Under a quadcopter's roof plate we need one carrier for the radio receiver that also anchors the battery leads. Yearly need: 300.

Datum: the roof's underside above the craft's centre; y forward, depths downward. Four posts stand at (±12.6, ±25.6). Their upper 2 mm is a 4.5 mm spigot, which widens through a 45° cone to 5 mm at the bottom. The roof rests on the spigots and is screwed down last.

The receiver measures 11 x 18 x 3 mm, long side along y, centred at y -51. A capacitor 10 mm across lies along y under the centre line, from y -31 to -51, with its top 5 mm down. Two battery leads run beneath it. A strap 2.5 mm wide and 1 mm thick will bind capacitor and leads to your part at y -35. It must take the tug when a pilot unplugs the battery by hand.

Wires rise from the circuit boards in the middle, so leave that area open.

The posts' spigots already offer a seat, so the holder is a frame 2 mm thick that drops onto them and is shut in by the roof. It needs no screws. I print it in PETG with its flat upper face on the bed.

Each corner has a 4.6 mm hole, countersunk from below to 5 mm, which rests on the post's cone. The middle is open over 20 x 44 mm for the wires.

At the rear is a cradle with 1.2 mm walls and floor, and 0.3 mm play round the receiver. It ends 4.5 mm down, which leaves 0.5 mm above the capacitor.

For the strap there is a window of 13 x 9 mm, crossed by a keel 3 mm wide. The keel begins 1.4 mm below the roof, so the 1 mm strap passes over it. It ends 5 mm down, on the capacitor. A tug on the leads thus goes through the frame into the posts, not into soldered joints.

The model, in build123d:

```python
"""Receiver holder. A frame under the top plate, on the spigots of the four middle standoffs; z = 0 is its top."""

import math
from build123d import *

PLATE, ARM_T, ROOM = 2, 4, 28  # plates, arms, and the room between bottom and top plate
HALF_WAIST = 14
BUTTON_H = 1.65
MID_X, MID_Y = 12.6, 25.6  # the four middle standoffs
STANDOFF_D = 5
SPIGOT_D = 4.5  # the middle standoffs reach through the receiver holder to the top plate
NUT_H = 1.5
SKID = 3
RX_Y, RX_SIZE, CRADLE_WALL, PRINT_PLAY = -51, (11, 18, 3), 1.2, 0.3
HOLDER_EYE_R, TIE_WINDOW, KEEL_W = 3.5, (13, 9), 3  # the battery leads are lashed to a keel across this window
Z_ARM = BUTTON_H + SKID
Z_PAD = Z_ARM + ARM_T
Z_TOP = Z_ARM + ROOM
Z_DECK = Z_PAD + PLATE
BOARD_T = 1.6
ESC_GROMMET = (1, 2.5)
Z_ESC = Z_DECK + NUT_H + ESC_GROMMET[0]
Z_FETS = Z_ESC + BOARD_T
CAP_D = 10
CAP_UP = 7.9
CAP_TIE_Y = -35
TIE_T = 1
Z_CAP, Z_KEEL = Z_FETS + CAP_UP, Z_TOP - TIE_T - 0.4  # the tie passes between keel and top plate
DOWN = (Align.CENTER, Align.CENTER, Align.MAX)
OVER = Rot(180, 0, 0)


def both(points):
    return [(side * p[0], *p[1:]) for p in points for side in (1, -1)]


def mirrored(right):
    """A whole outline from its right half, which runs from tail to nose."""
    return [*right, *((-p[0], *p[1:]) for p in reversed(right) if p[0])]


def tangent_outline(circles, grow=0):
    """The face inside a line drawn anticlockwise round circles (x, y, r). A negative r is a hollow, 0 a sharp corner."""
    circles = [(Vector(x, y), r + grow if r else 0) for x, y, r in circles]
    ways = [math.atan2((b - a).Y, (b - a).X) + math.asin((r - s) / (b - a).length) for (a, r), (b, s) in zip(circles, circles[1:] + circles[:1])]
    on = lambda centre, r, way: centre + Vector(math.sin(way), -math.cos(way)) * r
    edges = []
    for k, (centre, r) in enumerate(circles):
        come, go, sign = ways[k - 1], ways[k], math.copysign(1, r)
        if r:
            sweep_angle = sign * (sign * (go - come) % math.tau)
            edges.append(Edge.make_three_point_arc(on(centre, r, come), on(centre, r, come + sweep_angle / 2), on(centre, r, go)))
        edges.append(Edge.make_line(on(centre, r, go), on(*circles[(k + 1) % len(circles)], go)))
    return Face(Wire(edges))


MID_POSTS = both([(MID_X, MID_Y), (MID_X, -MID_Y)])

half, reach = RX_SIZE[0] / 2 + PRINT_PLAY, RX_SIZE[1] / 2 + PRINT_PLAY
with BuildPart() as holder:
    with BuildSketch():
        add(tangent_outline(mirrored([
            (7, RX_Y - reach - 0.5, 2), (13, -33.5, -4), (MID_X, -MID_Y, HOLDER_EYE_R), (HALF_WAIST + 3, -MID_Y + 5, -3),
            (HALF_WAIST + 3, MID_Y - 5, -3), (MID_X, MID_Y, HOLDER_EYE_R), (7, MID_Y - 1, -2)])))
        with Locations((0, -3)):
            RectangleRounded(20, 44, 8, mode=Mode.SUBTRACT)
        with Locations((0, CAP_TIE_Y)):
            RectangleRounded(*TIE_WINDOW, 2, mode=Mode.SUBTRACT)
    extrude(amount=-PLATE)
    with Locations((0, CAP_TIE_Y, Z_KEEL - Z_TOP)):
        Box(KEEL_W, TIE_WINDOW[1] + 2 * PLATE, Z_KEEL - Z_CAP - CAP_D / 2, align=DOWN)  # the keel, which lies on the capacitor
    with Locations((0, RX_Y)):
        Box(2 * (half + CRADLE_WALL), RX_SIZE[1] - 4, RX_SIZE[2] + PRINT_PLAY + CRADLE_WALL, align=DOWN)  # cradle
        Box(2 * half, 2 * reach, RX_SIZE[2] + PRINT_PLAY, align=DOWN, mode=Mode.SUBTRACT)
    with Locations(*(Pos(x, y, -PLATE) * OVER for x, y in MID_POSTS)):
        CounterSinkHole(SPIGOT_D / 2 + 0.05, STANDOFF_D / 2, counter_sink_angle=90)

result = holder.part
```
